Sizes count rearward from the stator's rear face, in mm.
- The part closes the back of a stepper motor, carries the rear bearing and lets the leads out.
- The stator is 56.4 square with fluted corners and a bore of 34 H6. The bearing must run true to it, as the rotor's gap is 0.06. The rotor's rear core ends 2.6 ahead of the stator's rear face, inside the bore.
- Bearing 608 (22 × 7) ends at 7.2 and carries 44 N. A wave washer, 21.6 across and 0.8 high when fitted, presses on it from behind, so the bearing must slide.
- The 6.35 shaft must stand 16 out of the back and ends at 28.5.
- The coil ends, and a junction board with solder joints up to 10, lie from 18.4 off the axis out to an octagon parallel to the stator's sides, 51.4 across flats up to 4.5 and 49.6 beyond. The board's two posts stand 26.5 from the axis, 55° either side of the lead exit, with 4 mm ears.
- An insulating sheet, 49 across with a 38.2 hole and 0.19 thick, is glued to the cap's floor behind the solder joints, for the test at 500 V.
- A grommet has a neck 20 wide and an inner lip 23 wide, from 25.8 to 27.2 from the axis. It must resist a 30 N pull.
- Four M3 screws on 50.5 × 33 reach in 5.7 and hold the motor together.
- Yearly need: 50,000.

The shaft's end at 28.5, less 16, puts the back face at 12.5. That makes a deep, hollow part, which is die-cast in aluminium A380 with the die parting at the rim. The outside has 1° of draft and narrows from 56.4 at the rim to about 56.0 at the back, so the cap leaves that die and nowhere stands proud of the stator.

One chucking turns the register (33.995) and the bearing seat (22.01), so that both share an axis. The seat is 8.0 deep: 7.2 to the end of the bearing plus 0.8 for the washer.

The room inside is 10.7 deep and leaves 0.7 behind the solder joints, or 0.5 to the insulating sheet. Two round bays, 6.0 across at the rim and 5.0 at the board, make way for the board's posts and ears.

The notch for the grommet opens toward the stator, so the die forms it with a straight pull. It is wider inside than at the outer wall, and the lip catches behind that step when the leads are pulled.

The M3 holes are tapped 7.5 deep, which takes the screws' 5.7 with room to spare.

CAD program (build123d, mm):

```python
"""Rear cap."""

from math import radians, tan
from build123d import *

SQUARE, LENGTH = 56.4, 54
FRONT, STACK = 8, 33.5
REAR = LENGTH - FRONT - STACK
AXIS_H = SQUARE / 2
CORNER_D, CORNER_BLEND, FLUTE_R, FLUTE_BLEND = 66.6, 3, 4, 0.8
HOLE_SQUARE = 47.14
SCREW_X, SCREW_Y = 50.5, 33
SCREW_D = 3
TAP_DRILL, TAP_DEPTH, DRILL_DEPTH = 2.5, 7.5, 9.5
POLES = 8
POLE_PITCH = 360 / POLES
BORE_D = 34
SHOE_BACK = 19
YOKE_IN = 25.6
CORE_L = 13
MAGNET_T = 2.5
GLUE_LINE = 0.05
ROTOR_L = 2 * (CORE_L + GLUE_LINE) + MAGNET_T
SPACER_L = 2.8
BEARING_D = 22
BEARING_W = 7
WAVE_FITTED = 0.8
MIDDLE = -FRONT - STACK / 2
ROTOR_MIDDLE = MIDDLE + 0.15  # so that the wave washer goes flat before a core meets the rear cap
OVER_BEARINGS = ROTOR_L + 2 * (SPACER_L + BEARING_W)
REAR_STOP = ROTOR_MIDDLE - OVER_BEARINGS / 2
SHAFT_HOLE = 10.5
OUTER_DRAFT, INNER_DRAFT, CAST_R, STOCK = 1, 3, 1, 0.4
CAP_FLOOR = 1.8
ROOM_IN = 26.2
REGISTER_D, REGISTER_H = BORE_D - 0.005, 1.8  # fine-turned to IT6, it bears on three of the stator's 0.5 thick sheets
POCKET_D, RELIEF_D, RELIEF_DEPTH, LEAD_IN = BEARING_D + 0.01, 16, 0.4, 0.3  # the middle of H7
BAY_D = 6.2
REAR_POCKET = WAVE_FITTED - REAR_STOP - FRONT - STACK
LINER_PLAY, LINER_T, LINER_L, MOULD_DRAFT = 0.03, 0.8, 16.7, 0.5  # the plastic liners in the stator's slots
LINER_ROOT = LINER_PLAY + LINER_T
LINER = LINER_ROOT + LINER_L * tan(radians(MOULD_DRAFT))
POST_R, POST_ANGLE = 26.5, 55  # the junction board's posts
COIL_IN, COIL_OUT = SHOE_BACK + LINER, YOKE_IN - LINER
GROMMET_NECK = 20
GROMMET_LIP = 1.5
REBATE = 27.2
GROMMET_H, GROMMET_W = REAR - CAP_FLOOR, GROMMET_NECK + 2 * GROMMET_LIP
MOUNT_HOLES = GridLocations(HOLE_SQUARE, HOLE_SQUARE, 2, 2).locations
SCREWS = GridLocations(SCREW_X, SCREW_Y, 2, 2).locations
POSTS = PolarLocations(POST_R, 2, -POST_ANGLE, 2 * POST_ANGLE, endpoint=True).locations


def level(z):
    return Plane.XY.offset(z)


def octagon(to_flat, radius=0):
    with BuildSketch(mode=Mode.PRIVATE) as shape:
        RegularPolygon(to_flat, POLES, major_radius=False, rotation=POLE_PITCH / 2)
        if radius:
            fillet(shape.vertices(), radius)
    return shape.sketch


def body_outline(inset=0):
    """The square with its corners fluted for the mounting bolts."""
    with BuildSketch(mode=Mode.PRIVATE) as outline:
        Rectangle(SQUARE - 2 * inset, SQUARE - 2 * inset)
        Circle(CORNER_D / 2 - inset, mode=Mode.INTERSECT)
        fillet(outline.vertices(), CORNER_BLEND)
        with Locations(*MOUNT_HOLES):
            Circle(FLUTE_R + inset, mode=Mode.SUBTRACT)
        fillet(outline.vertices(Select.LAST), FLUTE_BLEND)
    return outline.sketch


def cap_core(height, pocket, radius, boss=0, bays=()):
    """What the die leaves hollow in a cap: the room for the coil ends and the board's posts, the bearing pocket and the shaft hole."""
    hub_end = -REGISTER_H - STOCK
    with BuildPart(mode=Mode.PRIVATE) as core:
        with BuildSketch(level(hub_end)):
            add(octagon(ROOM_IN - hub_end * tan(radians(INNER_DRAFT))))
            for bay in bays:
                with Locations(bay):
                    Circle(BAY_D / 2)
            fillet(vertices(), radius + CAST_R)
            Circle(BORE_D / 2 + STOCK, mode=Mode.SUBTRACT)
        extrude(amount=height - CAP_FLOOR - hub_end, taper=INNER_DRAFT)
        fillet(core.edges().group_by(Axis.Z)[-1], radius)
        with BuildSketch(level(hub_end)):
            Circle(BEARING_D / 2 - STOCK)
        extrude(amount=pocket + REGISTER_H, taper=INNER_DRAFT)
        fillet(core.edges(Select.LAST).group_by(Axis.Z)[-1], CAST_R)
        with BuildSketch(level(pocket - STOCK)):
            Circle(SHAFT_HOLE / 2 - STOCK)
        extrude(amount=height + boss - pocket + STOCK, taper=INNER_DRAFT)
    return core.part


def cap_turning(pocket):
    """What the lathe takes from a cap's inner side: rim, register, bearing seat, relief and shaft hole."""
    register, seat = REGISTER_D / 2, POCKET_D / 2
    with BuildPart(mode=Mode.PRIVATE) as chips:
        with BuildSketch(Plane.XZ):
            Polygon((0, -LENGTH), (SQUARE, -LENGTH), (SQUARE, 0), (COIL_IN, 0),
                    (COIL_IN, RELIEF_DEPTH), (register, RELIEF_DEPTH),
                    (register, LEAD_IN - REGISTER_H), (register - LEAD_IN, -REGISTER_H),
                    (seat + LEAD_IN, -REGISTER_H), (seat, LEAD_IN - REGISTER_H), (seat, pocket),
                    (RELIEF_D / 2, pocket), (RELIEF_D / 2, pocket + RELIEF_DEPTH),
                    (SHAFT_HOLE / 2, pocket + RELIEF_DEPTH), (SHAFT_HOLE / 2, LENGTH), (0, LENGTH), align=None)
        revolve(axis=Axis.Z)
    return chips.part


def lead_notch(inner=COIL_OUT - CAST_R, bottom=-STOCK, top=GROMMET_H):
    """The gap in the rear cap's wall, with a square rebate inside that takes a pull on the leads."""
    with BuildPart(mode=Mode.PRIVATE) as notch:
        with BuildSketch(level(bottom)):
            Rectangle(2 * REBATE, GROMMET_W)
            Rectangle(2 * (AXIS_H + GROMMET_LIP), GROMMET_NECK)
        extrude(amount=top - bottom)
        draft(notch.faces().filter_by(Plane.XY, reverse=True), level(-STOCK), INNER_DRAFT)
        split(bisect_by=Plane.YZ.offset(inner))
    return notch.part


def rear_casting():
    """The rear cap as it leaves the die, which parts at the rim."""
    with BuildPart(mode=Mode.PRIVATE) as cap:
        with BuildSketch(level(-STOCK)):
            add(body_outline())
        extrude(amount=REAR + STOCK)
        draft(cap.faces().filter_by(Plane.XY, reverse=True), level(-STOCK), OUTER_DRAFT)
        chamfer(cap.edges().group_by(Axis.Z)[-1], LEAD_IN)
        with BuildSketch(level(-STOCK)):  # hub
            Circle(SHOE_BACK)
        extrude(amount=-REGISTER_H)
        add(cap_core(REAR, REAR_POCKET, CAST_R, bays=POSTS), mode=Mode.SUBTRACT)
        add(lead_notch(), mode=Mode.SUBTRACT)
    return cap.part


with BuildPart() as cap:
    add(rear_casting())
    add(cap_turning(REAR_POCKET), mode=Mode.SUBTRACT)
    with Locations(-Plane.XY), Locations(*SCREWS):  # M3
        Hole(SCREW_D / 2, TAP_DEPTH)
        Hole(TAP_DRILL / 2, DRILL_DEPTH)

result = cap.part
```
